- Frame of a hand riveting tool, steadied by the user's free hand. Datum: the line through two lever pivots; x runs rearward, y sideways from the tool's axis.
- Pivots: 7 mm pins at x 0, y ±25, each carrying two lever plates 15.5 mm apart that reach to x −9.
- A crosshead 35 mm wide and 15 mm thick travels between the pivots; its front face moves from x −9 to +2.6.
- A 17.4 mm rod slides 11.6 mm along the axis and needs guiding.
- A steel tube, M24 x 1.5, screws in from the front. It normally ends at x −53 and can be set 2.5 mm deeper. Its lock nut bears on the body at x −73.
- Load: the tube pushes rearward with 12 kN; each pivot pushes forward with about 6.3 kN.
- Damp vans, metal filings, knocks.
- 30,000 a year.

The tube and the pivots squeeze this frame along its length, so a light casting can carry the load. At 30,000 a year I choose die-cast A380, parted on the middle plane, with the bore, thread and pivot holes machined and a powder coat.

A barrel of 32 mm opens into two wings that end in ears. The fork between them is 36 mm wide, 0.5 mm clear of the crosshead on each side. The ears are thinned to 14.8 mm to pass between the lever plates. Bearing there is 6,300 / (7 x 14.8) = 61 MPa.

The rod runs in a 17.5 mm bore, 30 mm long. The socket is tapped 27.5 mm deep, so the tube stays in thread at its deepest setting.

Four round hollows in each wing save metal, and the webs between them tie ear to barrel. The fork's corners have 4 mm radii; their peak stress is estimated at 170 MPa, just over yield, and needs a test.

CAD program (FreeCAD, mm):

```python
"""Body."""

from math import radians, sqrt, tan

import FreeCAD as App
import Part
from FreeCAD import Vector

SHOULDER_D, PLAY = 7, 0.1  # the pivot pins' diameter, and the play all round them; the pivots are greased
PIVOT_HOLE = SHOULDER_D + 2 * PLAY
EAR_Y, EAR_T, EAR_R, EAR_END, EAR_STEP, FORK_W, FORK_FLOOR, FORK_R = 25, 14.8, 6.5, 7.5, -9, 36, -13, 4
BOSS_D, BOSS_FRONT, BOSS_END, BARREL_D = 33, -73, -49.5, 32
WING_T, WING_EDGE_R, WING_ROOT_R, WING_ARC = 18, 1.8, 8, ((-53, 14), (-22, 30.5), (EAR_END, 35.5))
WING_SKIN, WING_HOLLOW_D, WING_HOLLOWS = 4, 5, ((-13, 26), (-22, 18.5), (-31, 17.5), (-38.5, 16))  # cored from below, with webs between that tie the ear to the barrel
MARK_D, MARK_DEPTH, MARK_AT = 5, 0.3, (-15, 24.5)  # a shallow round mark on each wing
BORE_D, SOCKET_L, SOCKET_TAP_L = 17.5, 30, 27.5
DRAFT = 2
TUBE_THREAD = 24
TUBE_PITCH = 1.5

ORIGIN, X_AXIS, Z_AXIS = Vector(0, 0, 0), Vector(1, 0, 0), Vector(0, 0, 1)


def both_sides(points):
    return [*points, *[(x, -y) for x, y in reversed(points)]]


def corner(center, start, end):
    """Three points of the short arc about center."""
    middle = (start - center) + (end - center)
    middle.normalize()
    return start, center + middle * (start - center).Length, end


def wing_outline(height):
    """The wings from above, with the corners of the ears and of the fork rounded, drawn in by the draft at this height."""
    inset = height * tan(radians(DRAFT))
    root, mid, tip = [Vector(x, y, 0) for x, y in WING_ARC]
    circle = Part.Circle(root, mid, tip)
    center, radius = circle.Center, circle.Radius

    # the ear's outer corner is tangent to the wing's arc and to the ear's end
    ear_x = EAR_END - EAR_R
    ear_y = center.y + sqrt((radius - EAR_R) ** 2 - (ear_x - center.x) ** 2)
    ear = Vector(ear_x, ear_y, 0)
    arc_end = center + (ear - center) * (radius / (radius - EAR_R))
    root, mid, arc_end = [center + (p - center) * ((radius - inset) / radius) for p in (root, mid, arc_end)]

    fork_y = FORK_W / 2
    end_x, side_y, floor_x = EAR_END - inset, fork_y + inset, FORK_FLOOR - inset
    ear_outer = Vector(end_x, ear_y, 0)
    ear_inner = Vector(end_x, fork_y + EAR_R, 0)
    fork_mouth = Vector(ear_x, side_y, 0)
    fork_side = Vector(FORK_FLOOR + FORK_R, side_y, 0)
    fork_floor = Vector(floor_x, fork_y - FORK_R, 0)
    half = [
        (root, mid, arc_end),
        corner(ear, arc_end, ear_outer),
        (ear_outer, ear_inner),
        corner(Vector(ear_x, fork_y + EAR_R, 0), ear_inner, fork_mouth),
        (fork_mouth, fork_side),
        corner(Vector(FORK_FLOOR + FORK_R, fork_y - FORK_R, 0), fork_side, fork_floor),
    ]
    other_half = [[Vector(p.x, -p.y, 0) for p in reversed(points)] for points in reversed(half)]
    outline = [*half, (fork_floor, other_half[0][0]), *other_half, (other_half[-1][-1], root)]

    edges = []
    for points in outline:
        points = [p + Z_AXIS * height for p in points]
        edges.append(Part.Arc(*points).toShape() if len(points) == 3 else Part.makeLine(*points))
    return Part.Wire(edges)


def is_rim(edge):
    """The outline of the wings, above and below, without the lines that run along the barrel."""
    c = edge.CenterOfMass
    along_barrel = isinstance(edge.Curve, Part.Line) and c.x < FORK_FLOOR
    return abs(c.z) > EAR_T / 2 and c.x > BOSS_END and not along_barrel


def body_casting():
    """Two wings that end in ears, blended into a barrel with a boss; the die parts on z = 0."""
    upper = Part.makeLoft([wing_outline(0), wing_outline(BOSS_D / 2)], True, True)
    body = upper.fuse(upper.mirror(ORIGIN, Z_AXIS))

    # turned so that the barrel's seam lies inside the wings
    length = -2 * BOSS_FRONT
    barrel = Part.makeCylinder(BARREL_D / 2, length, Vector(BOSS_FRONT, 0, 0), X_AXIS).rotated(ORIGIN, X_AXIS, 90)
    slab = Part.makeBox(length, 4 * EAR_Y, WING_T, Vector(BOSS_FRONT, -2 * EAR_Y, -WING_T / 2))
    section = barrel.fuse(slab).removeSplitter()
    roots = [e for e in section.Edges if e.BoundBox.XLength > 1 and abs(e.CenterOfMass.y) < EAR_Y]
    section = section.makeFillet(WING_ROOT_R, roots)

    body = body.common(section)
    body = body.makeFillet(WING_EDGE_R, [e for e in body.Edges if is_rim(e)])

    profile = [
        (EAR_STEP - 1, WING_T / 2),
        (EAR_STEP, EAR_T / 2),
        (EAR_END, EAR_T / 2),
        (EAR_END, WING_T / 2),
        (EAR_STEP - 1, WING_T / 2),
    ]
    ear_step = Part.Face(Part.makePolygon([Vector(x, -2 * EAR_Y, z) for x, z in profile]))
    ear_step = ear_step.extrude(Vector(0, 4 * EAR_Y, 0))
    body = body.cut(ear_step).cut(ear_step.mirror(ORIGIN, Z_AXIS))

    profile = [
        (BOSS_FRONT, 0),
        (BOSS_END + 2, 0),
        (BOSS_END + 2, BOSS_D / 2 - 2),
        (BOSS_END, BOSS_D / 2),
        (BOSS_FRONT, BOSS_D / 2),
        (BOSS_FRONT, 0),
    ]
    boss = Part.Face(Part.makePolygon([Vector(x, y, 0) for x, y in profile])).revolve(ORIGIN, X_AXIS, 360)
    boss_rim = [e for e in boss.Edges if isinstance(e.Curve, Part.Circle) and abs(e.Curve.Center.x - BOSS_END) < 0.01]
    body = body.fuse(boss.makeFillet(0.8, boss_rim)).removeSplitter()

    marks = [
        Part.makeCylinder(MARK_D / 2, 2 * MARK_DEPTH, Vector(x, y, WING_T / 2 - MARK_DEPTH))
        for x, y in both_sides([MARK_AT])
    ]
    return body.cut(marks)


def wing_cores():
    core = Part.makeCone(
        WING_HOLLOW_D / 2,
        WING_HOLLOW_D / 2 + WING_T * tan(radians(DRAFT)),
        WING_T,
        ORIGIN,
        Vector(0, 0, -1),
    )
    core = core.makeFillet(1, [e for e in core.Edges if abs(e.CenterOfMass.z) < 0.01])
    return [core.translated(Vector(x, y, WING_T / 2 - WING_SKIN)) for x, y in both_sides(WING_HOLLOWS)]


def socket(diameter, depth):
    return Part.makeCylinder(diameter / 2, depth, Vector(BOSS_FRONT, 0, 0), X_AXIS)


pivots = [Part.makeCylinder(PIVOT_HOLE / 2, 2 * EAR_T, Vector(x, y, -EAR_T)) for x, y in both_sides([(0, EAR_Y)])]

result = (
    body_casting()
    .cut(wing_cores())
    .cut(socket(BORE_D, -BOSS_FRONT))
    .cut(socket(TUBE_THREAD - TUBE_PITCH, SOCKET_L))
    .cut(socket(TUBE_THREAD, SOCKET_TAP_L))
    .cut(pivots)
    .removeSplitter()
)
Part.show(result)
```
